Design the rear closure of a pump's air cylinder. Datum: the cylinder's end face, on its axis, with z outward and y up.

The tube has a 150 mm bore and 159 mm outside, with a lead-in for a seal. Air inside reaches 8.6 bar. Four 7/16 studs at ±65.5 mm both ways screw into the cap and pull it on, by nuts at their far ends tightened to 28.2 N m. A 1/2 NPT air connection enters on the axis.

At the end of its travel, with its bumper squeezed, the piston's 149 mm face comes to z = -10. Its nut, 27.5 mm over the corners, comes to -3, and the 16 mm rod tip to 0. None may touch.

The cap also holds the pump's rear leg, a steel plate, by four 5/16 screws at x = ±22, y = -27 and -50. The leg needs a flat face and carries about 300 N. No air may leak through the screw holes. We build 400 a year.

The air pushes with 0.86 x 17,670 = 15.2 kN, or 3.8 kN a stud. Cast iron does this cheaply: sand cast, turned, milled, drilled and painted.

An 8 mm spigot of 149.8 mm centres the cap and carries an O-ring. It stops 2 mm short of the piston at its furthest. A recess 36 mm wide and 10 mm deep in the spigot clears nut and rod tip, again by 2 mm at the tip.

The plate is 9.5 mm thick, rising to 18.5 mm where it has work to do: along two ribs to the upper studs, round the port, and over one pad that joins the lower studs and carries the leg. All of these are milled to one plane. Treated as a 16.5 mm plate, the centre bears about 22 MPa from the air. The studs add more: tightened to 28.2 N m, each pulls with 28.2 / (0.2 x 0.0111) = 12.7 kN, some 15 mm outside the tube's wall, which puts another 30 MPa on the centre. That makes about 52 MPa, and roughly twice that, 105 MPa, beside the port: about half the strength of a 200 MPa grey iron.

The studs thread through the full 18.5 mm. The leg's holes are blind, with about 6 mm left under the drill, so they cannot leak.

The part in CadQuery (millimetres):

```python
"""Cylinder cap."""

import math
import cadquery as cq


class Thread:
    def __init__(self, name, d, pitch, drill):
        self.name, self.d, self.pitch, self.drill = name, d, pitch, drill


UNC_5_16 = Thread("5/16-18", 7.94, 1.411, 6.55)
UNC_7_16 = Thread("7/16-14", 11.11, 1.814, 9.3)
NPT_1_2 = Thread("1/2 NPT", 21.05, 1.814, 18.6)  # pitch diameter 19.77
TAPPED = {UNC_5_16: 16}  # depth of blind threads
STOCK = 2.5
DRAFT = 1.5
LEAD_IN = 1.5
SQUARE = 80
STUD_AT = 65.5
STUDS = [(a * STUD_AT, b * STUD_AT) for a, b in ((1, 1), (-1, 1), (-1, -1), (1, -1))]
SPIGOT = 8
SPIGOT_D = 149.8
GROOVE_D, GROOVE_AT, GROOVE_W = 145.2, LEAD_IN + 0.5, 4  # for O-rings 145 x 3
NUT_RECESS = (36, 10)
CAP_T = 9.5
CAP_BOSS = 18.5
CAP_RIB = 27
PORT_BOSS_R = 28
LEG_SCREWS = [(y, z) for z in (-27, -50) for y in (-22, 22)]


def spigot():
    """Enters a cylinder; it hangs from z = 0 and carries an O-ring."""
    r, groove_r = SPIGOT_D / 2, GROOVE_D / 2
    return (
        cq.Workplane("XZ")
        .polyline([
            (0, 0),
            (r, 0),
            (r, -GROOVE_AT),
            (groove_r, -GROOVE_AT),
            (groove_r, -GROOVE_AT - GROOVE_W),
            (r, -GROOVE_AT - GROOVE_W),
            (r, -SPIGOT + 0.5),
            (r - 0.5, -SPIGOT),
            (0, -SPIGOT),
        ])
        .close()
        .revolve(360, (0, 0, 0), (0, 1, 0))
    )


def rib_section():
    """From stud to stud, with the port's boss and the leg's pad."""
    s = STUD_AT
    k = CAP_RIB / 2 / math.sqrt(2)
    # where the ribs' sides meet the port's boss
    along = math.sqrt(PORT_BOSS_R**2 - (CAP_RIB / 2) ** 2) / math.sqrt(2)
    a, b = along + k, along - k
    outline = (
        cq.Workplane("XY")
        .moveTo(a, -b)
        .threePointArc((PORT_BOSS_R, 0), (a, b))
        .lineTo(s + k, s - k)
        .threePointArc((s + k, s + k), (s - k, s + k))
        .lineTo(b, a)
        .threePointArc((0, PORT_BOSS_R), (-b, a))
        .lineTo(-s + k, s + k)
        .threePointArc((-s - k, s + k), (-s - k, s - k))
        .lineTo(-a, b)
        .threePointArc((-PORT_BOSS_R, 0), (-a, -b))
        .lineTo(-s - k, -s + k)
        .threePointArc((-s - k, -s - k), (-s + k, -s - k))
        .lineTo(-s + 2 * k, -s)
        .lineTo(s - 2 * k, -s)
        .lineTo(s - k, -s - k)
        .threePointArc((s + k, -s - k), (s + k, -s + k))
        .close()
    )
    inner_corners = cq.selectors.BoxSelector((-50, -70, -1), (50, 30, 1))
    return cq.Sketch().face(outline.val()).vertices(inner_corners).fillet(5)


def cylinder_cap_casting():
    """z = 0 is the face on the cylinder, y is up."""
    plate = (
        cq.Sketch()
        .rect(2 * SQUARE + 0.6, 2 * SQUARE + 0.6)
        .vertices()
        .fillet(SQUARE - STUD_AT)
    )
    casting = (
        cq.Workplane("XY", origin=(0, 0, -STOCK))
        .placeSketch(plate)
        .extrude(CAP_T + STOCK, taper=DRAFT)
    )
    ribs = (
        cq.Workplane("XY", origin=(0, 0, CAP_T))
        .placeSketch(rib_section())
        .extrude(CAP_BOSS - CAP_T, taper=3)
    )
    return casting.union(ribs)


# the face on the cylinder is machined
machined_off = cq.Workplane("XY").box(500, 500, 50, centered=(True, True, False)).translate((0, 0, -50))

# clears the piston's nut
nut_recess = (
    cq.Workplane("XY", origin=(0, 0, -SPIGOT))
    .circle(NUT_RECESS[0] / 2)
    .extrude(NUT_RECESS[1])
)

cap = cylinder_cap_casting().cut(machined_off).union(spigot()).cut(nut_recess)

result = (
    cap.copyWorkplane(cq.Workplane("XY", origin=(0, 0, CAP_BOSS)))
    .pushPoints([(0, 0)])
    .hole(NPT_1_2.d, CAP_BOSS + SPIGOT)
    .pushPoints(STUDS)
    .hole(UNC_7_16.d, CAP_BOSS)
    .pushPoints(LEG_SCREWS)
    .hole(UNC_5_16.d, TAPPED[UNC_5_16])
    .pushPoints(LEG_SCREWS)
    .hole(UNC_5_16.drill, TAPPED[UNC_5_16] + 3 * UNC_5_16.pitch)
)
```
